One carrier must hold a servo's motor, gear pins, lower output bearing and potentiometer in line. Datum: the motor's face, z = 0, x from mid-length.

It rests at z = 0 in the case, in an oval of R8.7 about x = ±10.5, with screws at (0.3, ±6). The case ends at z = 4.5 and the cover goes on with the same oval; on each side wall two of its webs, 4 mm over both at x = 0, come down to z = 4.95. The motor, Ø17 with a Ø5 boss 1 mm high on its face, hangs at x = −8.55 with screws at y = ±5.2. Its Ø3.5 pinion reaches z = 3.35 and meshes with a Ø14.7 wheel at x = 0, z = 2.1 to 3.1. A Ø1.5 pin starts at (−8.6, 0), z = 4.6; its gear stands at z = 6.6 and has a Ø7.4 hollow below. A Ø5 bush at x = 0, flange at z = 1.8, holds a Ø2.5 pin whose foot is at z = 0, and brings 200 N. At x = 10.5: an 11 × 3 bearing, top at 1.8, 250 N; an 11 mm square potentiometer, 6 mm high, below z = −2.2, with a Ø6 collar that stands 0.8 mm above that; a Ø17 wheel above z = 5.3.

50,000 a year.

The pin at x = −8.6 stands almost exactly over the motor pinion, and that decides the shape. A hollow hood of R3.4 covers the pinion and carries a Ø4.4 post for the pin, both inside the gear's Ø7.4 hollow. A window in the hood lets the wheel reach the pinion. The lower half of the mould rises into the hood and shuts off on faces with 3° of draft, so the window needs no side core.

I mould it in PA6-GF30, so that one tool places all the lower seats. The plate is 1.8 mm thick. Its 0.9 mm rim reaches z = 6, which is 1.5 mm into the cover, and so lines the two up; under the Ø17 wheel it drops to 4.75.

The bearing sits 0.03 mm tight in a cup with a 1.1 mm wall. The potentiometer wedges between two drafted ribs, and a boss beside it takes a clamping screw.

CAD program (CadQuery, mm):

```python
"""Gear deck."""

import cadquery as cq

WIDTH = 20
BOTTOM_H, MIDDLE_H = 2.4, 24.9
JOINT_Z = BOTTOM_H + MIDDLE_H
OUTPUT_X = 10.5
INNER_DRAFT = 0.5
SHUT_DRAFT = 3
OVAL_R = 8.7
RIM_R = 8.67
WEB_X = 1.6
CROSS_WEB_T = 1
SHIFT = 0.5
TOPPING = 0.1


class Gear:
    def __init__(self, module, teeth, shift, face):
        self.module, self.teeth, self.shift, self.face = module, teeth, shift, face


MOTOR_PINION, FIRST_WHEEL = Gear(0.3, 9, SHIFT, 2), Gear(0.3, 48, -SHIFT, 1)
SECOND_PINION, THIRD_WHEEL = Gear(0.4, 9, SHIFT, 5.1), Gear(0.4, 34, -SHIFT, 3)
THIRD_PINION, OUTPUT_WHEEL = Gear(0.5, 9, SHIFT, 5), Gear(0.5, 33, -SHIFT, 4.5)


def centres(pinion, wheel):
    return pinion.module * (pinion.teeth + wheel.teeth) / 2


def tip_r(gear):
    return gear.module * (gear.teeth / 2 + 1 + gear.shift - (TOPPING if gear.shift > 0 else 0))


CENTRE_X = OUTPUT_X - centres(THIRD_PINION, OUTPUT_WHEEL)
SECOND_X = CENTRE_X - centres(SECOND_PINION, THIRD_WHEEL)
MOTOR_X = CENTRE_X - centres(MOTOR_PINION, FIRST_WHEEL)
SECOND_PIN = 1.5
PRESS = 0.03
LIGHT_PRESS = 0.012
GEAR_GAP = 0.5
DECK_BUSH_OUTSIDE = 5
FLANGE_T = 0.3
LEAD_IN = 0.2
DECK_Z, DECK_T, RIM_H, LOW_RIM_H, RIM_T, RIM_LEAD_IN = 22.8, 1.8, 6, 4.75, 0.9, 0.3
HOOD_R, HOOD_H, POST_R, POST_H, PINION_ROOM_R = 3.4, 3, 2.2, 4.8, 2.1
DECK_SCREW_X, DECK_SCREW_Y, MOTOR_SCREW_Y = 0.3, 6, 5.2
SMALL_HEAD = 3
SMALL_HOLE = 1.8
SMALL_SINK = 0.2
SEAT_FLOOR, SEAT_WALL, SEAT_LEDGE, SEAT_RELIEF = 1, 1.1, 0.9, 0.2
PIN_STOP_W, MOTOR_GAP = 6, 0.2
KEY_L, KEY_T, KEY_H = 8, 1.4, 6
POT_SCREW_X, POT_SCREW_L, POT_BOSS_D, POT_PILOT, POT_CLAMP_GAP = 3.3, 5, 3.2, 1.3, 0.05
DECK_TOP = DECK_Z + DECK_T
FIRST_Z = DECK_TOP + FLANGE_T
SECOND_Z = FIRST_Z + FIRST_WHEEL.face + GEAR_GAP
SECOND_PIN_Z = SECOND_Z + 1
LOWER_OUTSIDE, LOWER_WIDTH = 11, 3
LOWER_Z = DECK_TOP - LOWER_WIDTH
MOTOR_D = 17
MOTOR_BOSS_D = 5
MOTOR_BOSS_H = 1
POT_W = 11
POT_H = 6
POT_COLLAR = 6
POT_Z = LOWER_Z - SEAT_FLOOR
KEY_Y = (POT_W + KEY_T) / 2
DECK_SCREWS = [(DECK_SCREW_X, side * DECK_SCREW_Y) for side in (-1, 1)]
MOTOR_SCREWS = [(MOTOR_X, side * MOTOR_SCREW_Y) for side in (-1, 1)]


def oval(r, z=0):
    """A slot from the mirrored output axis to the output axis."""
    return cq.Workplane(origin=(0, 0, z)).slot2D(2 * OUTPUT_X + 2 * r, 2 * r)


def cylinder(r, h, x, z=0):
    """A cylinder from z, upwards or (with a negative h) downwards."""
    return cq.Workplane(origin=(x, 0, z)).circle(r).extrude(h)


def hood():
    """The boss over the motor pinion, before its window is opened."""
    top = cq.Workplane(origin=(SECOND_X, 0, DECK_T)).circle(HOOD_R).extrude(HOOD_H, taper=SHUT_DRAFT)
    return top.union(cylinder(HOOD_R, DECK_T, SECOND_X))


window_top, joint, seat, pot = SECOND_Z - DECK_Z, JOINT_Z - DECK_Z, LOWER_Z - DECK_Z, POT_Z - DECK_Z
deck = (
    oval(RIM_R, joint).extrude(-joint, taper=INNER_DRAFT)
    .union(oval(RIM_R, joint).extrude(RIM_H - joint))
    .faces(">Z").edges().chamfer(RIM_LEAD_IN)
    .cut(oval(RIM_R - RIM_T, DECK_T).extrude(RIM_H))
)

# The rim locates the top cover. It is low under the output wheel, and notched for the cover's webs
low_rim = (
    cq.Workplane()
    .box((OVAL_R + 1) / 2 + WIDTH, WIDTH, RIM_H, centered=(False, True, False))
    .translate((OUTPUT_X - (OVAL_R + 1) / 2, 0, LOW_RIM_H))
)
notch = (
    cq.Workplane(origin=(CENTRE_X, 0, LOW_RIM_H))
    .rect(2 * WEB_X + CROSS_WEB_T - 0.1, WIDTH)
    .extrude(RIM_H)
)
deck = deck.cut(low_rim).cut(notch)

# The second pin stands on a hood, through whose window the first wheel meets the motor pinion
window = hood().intersect(cylinder(tip_r(FIRST_WHEEL) + GEAR_GAP, window_top, CENTRE_X))
deck = (
    deck.union(hood())
    .union(cylinder(POST_R, POST_H - HOOD_H, SECOND_X, DECK_T + HOOD_H))
    .cut(cylinder((SECOND_PIN - LIGHT_PRESS) / 2, POST_H, SECOND_X, SECOND_PIN_Z - DECK_Z))
    .cut(window)
    .cut(cylinder(PINION_ROOM_R, window_top, MOTOR_X))
    .cut(cylinder(MOTOR_BOSS_D / 2 + 0.02, MOTOR_BOSS_H + 0.2, MOTOR_X))
)

# Seats of the deck bush and the lower bearing; beside the motor a pad under the bush stops the centre pin
pad = (
    cq.Workplane()
    .box(OUTPUT_X - CENTRE_X, PIN_STOP_W, SEAT_FLOOR, centered=(False, True, False))
    .translate((MOTOR_X + MOTOR_D / 2 + MOTOR_GAP, 0, -SEAT_FLOOR))
)
lead_in = cq.Solid.makeCone(
    (LOWER_OUTSIDE - PRESS) / 2, LOWER_OUTSIDE / 2 + LEAD_IN, 0.3, pnt=cq.Vector(OUTPUT_X, 0, DECK_T - 0.3)
)
deck = (
    deck.union(pad)
    .cut(cylinder(DECK_BUSH_OUTSIDE / 2, -DECK_T, CENTRE_X, DECK_T))
    .union(cylinder(LOWER_OUTSIDE / 2 + SEAT_WALL, pot, OUTPUT_X))
    .cut(cylinder(POT_COLLAR / 2 + 0.03, pot, OUTPUT_X))
    .cut(cylinder(LOWER_OUTSIDE / 2 - SEAT_LEDGE, -SEAT_RELIEF, OUTPUT_X, seat))
    .cut(cylinder((LOWER_OUTSIDE - PRESS) / 2, -LOWER_WIDTH, OUTPUT_X, DECK_T))
    .cut(cq.Workplane(obj=lead_in))
)

# The potentiometer wedges between two drafted ribs, and a screw in the boss clamps it
key = cq.Sketch().rect(KEY_L, KEY_T).vertices().fillet(0.3)
key_plane = cq.Plane(origin=(OUTPUT_X, KEY_Y, pot))
root = cq.Workplane(key_plane).placeSketch(key).extrude(-pot)
rib = cq.Workplane(key_plane).placeSketch(key).extrude(-KEY_H, taper=INNER_DRAFT)
for part in (root, rib):
    deck = deck.union(part).union(part.mirror("XZ"))
boss_h = POT_H - pot - POT_CLAMP_GAP
boss = cq.Workplane(origin=(POT_SCREW_X, 0, 0)).circle(POT_BOSS_D / 2).extrude(-boss_h, taper=INNER_DRAFT)
deck = (
    deck.union(boss)
    .cut(cylinder(POT_PILOT / 2, POT_SCREW_L + 1, POT_SCREW_X, -boss_h))
    .copyWorkplane(cq.Workplane(origin=(0, 0, DECK_T)))
    .pushPoints(DECK_SCREWS + MOTOR_SCREWS)
    .cskHole(SMALL_HOLE, SMALL_HEAD + 2 * SMALL_SINK, 90, depth=DECK_T)
)

result = deck
```
